Between a robot's tool flange and its suction hand, this part centres the hand and leads the vacuum, up to 0.75 bar below the air outside, from one to the other. From the flange's face, the flange has a recess 31.5 mm across and 6 mm deep, and in its floor a 12 mm port 8.5 mm deep, from whose bottom an 11 mm well goes 4.2 mm deeper and brings the vacuum; on the other side lies the hand's 5 mm steel adapter, with a reamed 16 mm hole, into whose outer side a hose fitting with an M10x1 stud 6 mm long and a flat sealing ring must screw. Four other screws carry the load, the hose's bore is 6 mm, the hand is taken off now and then for service, and 300 parts are needed a year.

One axis runs through recess, port and adapter, so I turn the part from C45 bar in two chuckings and blacken it.

A disc 31.48 mm across centres the hand in the recess. It is 5.5 mm thick and stays 0.5 mm off the floor, so the adapter seats on the flange's face and not on the spigot. The neck is 16.04 mm and pressed into the adapter; the two then come off together. It ends flush with the adapter, as a flat seat for the fitting's ring.

The stub, 11.9 mm across, enters the port and stops 1 mm above its bottom. An O-ring with a 1.5 mm cord lies in a groove 9.6 mm across, which leaves it 1.2 mm: a squeeze of a fifth.

A 7 mm hole runs through. Its 38 mm² exceed the hose's 28 mm², and 1.3 mm of wall remain under the groove.

CAD program (FreeCAD, mm):

```python
"""Centring spigot."""

import math
import FreeCAD as App
import Part
from FreeCAD import Vector

FIT = 0.04
FLANGE_RECESS_D = 31.5
FLANGE_RECESS = 6
ADAPTER_T = 5
DRILL_POINT = 118


def turned(profile):
    """Revolves corners (r, z) about the z axis."""
    points = [Vector(r, 0, z) for r, z in profile]
    face = Part.Face(Part.makePolygon(points + points[:1]))
    return face.revolve(Vector(0, 0, 0), Vector(0, 0, 1), 360)


def drilled(d, depth, top):
    """A drill's cut from height top down to a full-width depth, with its point below."""
    point = d / 2 / math.tan(math.radians(DRILL_POINT / 2))
    hole = Part.makeCylinder(d / 2, depth + 0.5, Vector(0, 0, top - depth))
    tip = Part.makeCone(0, d / 2, point, Vector(0, 0, top - depth - point))
    return hole.fuse(tip)


SPIGOT_NECK_D, SPIGOT_GRIP, PORT_D, PORT_L = 16, 0.04, 12, 8.5  # the spigot is pressed into the adapter, and its stub seals in the flange's vacuum port
GROOVE_W = 2
SPIGOT_END, SPIGOT_SEAL, SPIGOT_GROOVE_D = 1 - FLANGE_RECESS - PORT_L, -FLANGE_RECESS - PORT_L / 2, PORT_D - 2.4
SPIGOT_STUB = [(PORT_D / 2 - 0.5, SPIGOT_END), (PORT_D / 2 - 0.05, SPIGOT_END + 0.5), (PORT_D / 2 - 0.05, 0.5 - FLANGE_RECESS), (FLANGE_RECESS_D / 2 - 0.5, 0.5 - FLANGE_RECESS),
               ((FLANGE_RECESS_D - FIT / 2) / 2, 1 - FLANGE_RECESS), ((FLANGE_RECESS_D - FIT / 2) / 2, 0)]
SPIGOT_NECK = [(SPIGOT_NECK_D / 2 - 0.5, ADAPTER_T), ((SPIGOT_NECK_D + SPIGOT_GRIP) / 2, ADAPTER_T - 0.5), ((SPIGOT_NECK_D + SPIGOT_GRIP) / 2, 0)]
NIPPLE_M, NIPPLE_L, NIPPLE_PITCH = 10, 7.5, 1
VACUUM_WAY_D = 7

piece = turned([(0, SPIGOT_END), *SPIGOT_STUB, *reversed(SPIGOT_NECK), (0, ADAPTER_T)])

# seal groove
groove_base = Vector(0, 0, SPIGOT_SEAL - GROOVE_W / 2)
groove = Part.makeCylinder(PORT_D / 2, GROOVE_W, groove_base).cut(Part.makeCylinder(SPIGOT_GROOVE_D / 2, GROOVE_W, groove_base))
piece = piece.cut(groove)

# nipple: tapping drill, then the thread at its major diameter
piece = piece.cut(drilled(NIPPLE_M - NIPPLE_PITCH, NIPPLE_L + 1.5 * NIPPLE_PITCH, ADAPTER_T))
piece = piece.cut(Part.makeCylinder(NIPPLE_M / 2, NIPPLE_L + 0.5, Vector(0, 0, ADAPTER_T - NIPPLE_L)))

# vacuum way
piece = piece.cut(Part.makeCylinder(VACUUM_WAY_D / 2, ADAPTER_T - SPIGOT_END + 2, Vector(0, 0, SPIGOT_END - 1)))

result = piece.removeSplitter()
Part.show(result)
```
